We need an end piece for the hollow rod of an electric cylinder, 2,000 a year. It closes the rod against splash water and carries the customer's tool.

Measure from the rod's front face. The rod is 22 mm outside. Its mouth is 19 mm across for 2 mm, then threaded M18 x 1 down to 14 mm. A turning screw inside comes to within 18.5 mm of the face.

Tools have an M10 x 1.25 hole 20 mm deep and a flat seat 14 mm across. They are tightened with 6 N m, and none of that may reach the guide inside the cylinder that keeps the rod from turning. The rod pushes and pulls with up to 235 N.

Stainless 303 stands the splashes and cuts freely, which suits a piece that is nearly all turning. The plug's 18.9 mm head drops into the rod's mouth and seats on the step at 2 mm; the M18 x 1 thread behind it is sealed with compound. The plug ends at 14 mm, 4.5 mm clear of the screw.

In front stands a collar 14 mm across and 8 mm long, which matches the tool's seat. Two flats, 12 mm apart, run its whole length, so a spanner takes the 6 N m there and the guide sees none.

The M10 x 1.25 stud is 18 mm long and stays 2 mm off the bottom of the tool's hole. Its relief is 8.3 mm across. Tightening pulls it with about 6 N m / (0.2 x 10 mm) = 3 kN, or 55 MPa; the working load adds less than 5 MPa.

CAD program (build123d, mm):

```python
"""Rod tip."""

from build123d import *

LEAD_IN = 0.3
TIP_HEAD, TIP_HEAD_L = 19, 2
TIP_THREAD, TIP_THREAD_L, TIP_RELIEF = 18, 12, (16.6, 2)  # M18 x 1
COLLAR_D, COLLAR_L, COLLAR_AF = 14, 8, 12  # a spanner holds the rod here while a tool is fitted
STUD_D = 10
STUD_L = 18
STUD_RELIEF = (8.3, 2)
DOWN = (Align.CENTER, Align.CENTER, Align.MAX)


def pair(x, y):
    return [(x, y), (-x, y)]


def half_section(*corners):
    """Half of a round piece's section, from (diameter, z) corners."""
    with BuildSketch(Plane.XZ) as section:
        with BuildLine():
            Polyline([(d / 2, z) for d, z in corners], close=True)
        make_face()
    return section.sketch


head, end, relief = TIP_HEAD - 0.1, TIP_HEAD_L + TIP_THREAD_L, TIP_HEAD_L + TIP_RELIEF[1]
c, point, neck = LEAD_IN, -COLLAR_L - STUD_L, -COLLAR_L - STUD_RELIEF[1]
with BuildPart() as tip:
    revolve(half_section((0, point), (STUD_D - 2, point), (STUD_D, point + 1), (STUD_D, neck), (STUD_RELIEF[0], neck), (STUD_RELIEF[0], -COLLAR_L), (COLLAR_D - 2 * c, -COLLAR_L),
                         (COLLAR_D, c - COLLAR_L), (COLLAR_D, 0), (head, 0), (head, TIP_HEAD_L), (TIP_RELIEF[0], TIP_HEAD_L), (TIP_RELIEF[0], relief), (TIP_THREAD, relief),
                         (TIP_THREAD, end - 0.6), (TIP_THREAD - 1.2, end), (0, end)), axis=Axis.Z)
    with Locations(*pair(COLLAR_AF / 2 + 2, 0)):  # spanner flats
        Box(4, COLLAR_D, COLLAR_L, align=DOWN, mode=Mode.SUBTRACT)

result = tip.part
```
